This arm joins a drive wheel and a tail castor of a warehouse robot, so that both stay on an uneven floor. Taking the wheel's axle centre as datum, the axle is 20 mm wide with horizontal flats 16 mm apart; the pivot, on bushes of 18 mm outside diameter, lies 42 mm behind and 10 mm below; the castor's 8 mm bracket has its top face 8 mm above datum, from 112 to 160 mm behind. A 6 mm floor plate with its underside at datum height covers the arm from 55 mm ahead of the axle and must stop its swing at 4.4° each way, against rubber washers 16 mm across and 3 mm thick, one on the arm and one under the stop screw's head. The wheel loads it with 232 N, 69 mm outboard of its middle, and up to 18 N m of torque; the castor with 69 N, 186 mm behind and 47 mm inboard of the arm's middle. The wheel must come out downward. The room is 27 mm wide. We build 1,600 a year, half for each side.

Everything follows from the wheel having to drop out. The axle lies in a 20 mm groove open at the bottom, and a separate clamp closes it with two M6 screws, 18 mm each side of the axle. The clamp's seat is cut 0.2 mm short, so the clamp bears on the axle before it meets the arm.

The arm is 26 mm wide and the same on both faces, so one part serves left and right. Above the groove 14 mm of metal remains. The tail is also 14 mm deep: at its first screw hole, 68 mm ahead of the castor's 69 N, it sees 4.7 N m, or 7.4 MPa. The castor's 47 mm offset also twists it with 3.2 N m, about 2.6 MPa of shear. Round the pivot the arm deepens to 46 mm to surround the bushes.

Ahead of the axle it drops to a low nose under the floor plate. A threaded hole there, 110 mm from the pivot, takes the stop screw, whose shoulder is 30 mm long. The nose lies 12 mm under the plate and the screw's head 12 mm over it; less a 3 mm washer, each gap is 9 mm, and the washer's far edge, 118 mm from the pivot, closes it at about 4.4°. 6061 bar is milled in three set-ups and the bush bore reamed. A casting would still need these faces machined.

CAD program (build123d, mm):

```python
"""Swing arm. x = 0 is the middle of its width, y = 0 the axle, with + ahead; z = 0 is the ground, 100 below the axle's centre."""

import math
from build123d import *

SIDES = (-1, 1)
CUT = Mode.SUBTRACT
CLEAR = {3: 3.4, 4: 4.5, 5: 5.5, 6: 6.6}  # clearance holes, ISO 273 medium
TAPPED = 18
FAR = 400
FLOOR_Z = 100
WHEEL_R = 100
BEARING = (20, 42, 12)  # 6004-2RS
AXLE_FLATS = 16
ARM_W = 26
ARM_BOTTOM = 76
ARM_TOP = 122
BAR = 20
PIVOT_Y = -42
BUSH_OD = 18
PIVOT_Z = FLOOR_Z - BAR / 2
ARM_TAIL_Y, ARM_NOSE_Y, ARM_NOSE_Z = -160, 78, 88
BRACKET_T, BRACKET_L, BRACKET_SCREW_Y = 8, 48, (-151, -118)
CLAMP_L = 54
CLAMP_SCREW_Y = 18
DROOP_Y = 68


def contour(corners):
    """A flat face through corners (u, v) or (u, v, radius)."""
    points, stops = [Vector(*c[:2]) for c in corners], []
    for k, p in enumerate(points):
        radius = corners[k][2] if len(corners[k]) > 2 else 0
        a, b = (points[k - 1] - p).normalized(), (points[(k + 1) % len(points)] - p).normalized()
        half = math.radians(a.get_angle(b)) / 2
        stops.append((p + a * (radius / math.tan(half)), p + (a + b).normalized() * (radius / math.sin(half) - radius), p + b * (radius / math.tan(half))) if radius else (p,))
    edges = []
    for stop, following in zip(stops, stops[1:] + stops[:1]):
        if len(stop) > 1:
            edges.append(Edge.make_three_point_arc(*stop))
        if (following[0] - stop[-1]).length > 1e-6:
            edges.append(Edge.make_line(stop[-1], following[0]))
    face = Face(Wire(edges))
    return face if face.normal_at().Z > 0 else -face


def oblong(u0, u1, v0, v1, radius=0):
    return [(u0, v0, radius), (u1, v0, radius), (u1, v1, radius), (u0, v1, radius)]


def across(axis, level):
    """The sketch plane square to an axis: (y, z) across x, (x, z) across y, (x, y) across z."""
    return {"x": Plane.YZ.offset(level), "y": Plane.XZ.offset(-level), "z": Plane.XY.offset(level)}[axis]


WAY = {"x": Vector(1, 0, 0), "y": Vector(0, 1, 0), "z": Vector(0, 0, 1)}


def prism(axis, outlines, start, end, mode=Mode.ADD):
    """Extrudes one outline, or several, along an axis."""
    outlines = outlines if isinstance(outlines[0], list) else [outlines]
    add([Solid.extrude(across(axis, start) * contour(o), WAY[axis] * (end - start)) for o in outlines], mode=mode)


def rounds(axis, places, d, start, end, mode=Mode.ADD, end_d=None):
    """Round bosses or pins along an axis; with end_d they taper."""
    way = WAY[axis] * math.copysign(1, end - start)
    planes = [Plane(across(axis, start).from_local_coords(p), z_dir=way) for p in places]
    add([Solid.make_cone(d / 2, end_d / 2, abs(end - start), p) if end_d else Solid.make_cylinder(d / 2, abs(end - start), p) for p in planes], mode=mode)


def holes(axis, places, d, start=-FAR, end=FAR, end_d=None):
    rounds(axis, places, d, start, end, CUT, end_d)


BRACKET_TOP, CLAMP_FACE = FLOOR_Z + BRACKET_T, WHEEL_R - AXLE_FLATS / 2 + 0.2  # the clamp bears on the axle, 0.2 clear of the arm
ARM_PROFILE = [(ARM_TAIL_Y, BRACKET_TOP, 2), (ARM_TAIL_Y + BRACKET_L + 6, BRACKET_TOP, 10), (PIVOT_Y - 14, ARM_BOTTOM, 14), (ARM_NOSE_Y, ARM_BOTTOM, 2), (ARM_NOSE_Y, ARM_NOSE_Z, 2), (46, ARM_NOSE_Z, 7),
               (30, ARM_TOP, 6), (ARM_TAIL_Y, ARM_TOP, 2)]
CLAMP_SCREWS = [(0, s * CLAMP_SCREW_Y) for s in SIDES]
BRACKET_SCREWS = [(0, y) for y in BRACKET_SCREW_Y]

with BuildPart() as arm:
    prism("x", ARM_PROFILE, -ARM_W / 2, ARM_W / 2)
    holes("x", [(PIVOT_Y, PIVOT_Z)], BUSH_OD)  # H7 for the bushes
    for s in SIDES:
        holes("x", [(PIVOT_Y, PIVOT_Z)], BUSH_OD + 0.8, s * ARM_W / 2, s * (ARM_W / 2 - 0.4), BUSH_OD)
    prism("x", oblong(-CLAMP_L / 2 - 0.5, CLAMP_L / 2 + 0.5, 0, CLAMP_FACE), -ARM_W, ARM_W, CUT)  # open below, so that a wheel is changed from underneath
    prism("x", oblong(-BEARING[0] / 2, BEARING[0] / 2, 0, WHEEL_R + AXLE_FLATS / 2), -ARM_W, ARM_W, CUT)  # the axle's flats lie in this groove
    holes("z", CLAMP_SCREWS, 6, CLAMP_FACE, CLAMP_FACE + TAPPED)
    holes("z", [(0, DROOP_Y)], 6)
    holes("z", BRACKET_SCREWS, CLEAR[6])

result = arm.part
```
